When a circuit breaker trips, its latch swings free and must be caught softly, with up to 5.5 J. The catcher sits on a fixed 16 mm steel pin between two plates 68 mm apart. The latch is 12 mm thick, its middle 29 mm from the rear plate's inner face, and it strikes with a round eye of 11 mm radius; at rest the eye's centre must stand 31 mm from the pin's axis. The latch's blow may not exceed 3 kN. It works in a box outdoors, from -25 to +40 °C, for 10,000 operations, and 2,000 a year are needed.

The rest position gives the outside: 31 - 11 = 20 mm radius, so a ring of 40 mm. On the 16 mm pin that leaves 12 mm of material to yield.

I take polyurethane of 90 Shore A, which stands repeated blows on a narrow edge. The ring should sink about 4.5 mm and push back with 2.5 kN: half of 2,500 N x 4.5 mm is 5.6 J. Both figures are estimates, to be tested hot and cold.

The ring is 24 mm long, twice the latch's thickness, so 6 mm on each side help to carry the blow and the eye cannot miss it. The bore is 15 mm, 1 mm under the pin, and holds the ring in place by its own grip.

A plain ring can be cut from cast tube, so it needs no mould.

The model, in FreeCAD:

```python
"""Latch buffer."""

import FreeCAD as App
import Part
from FreeCAD import Vector

BUFFER_BORE = 15
BUFFER_L = 24
LATCH_BUFFER_D = 40

outside = Part.makeCylinder(LATCH_BUFFER_D / 2, BUFFER_L)
inside = Part.makeCylinder(BUFFER_BORE / 2, BUFFER_L)
sleeve = outside.cut(inside)

result = sleeve
Part.show(result)
```
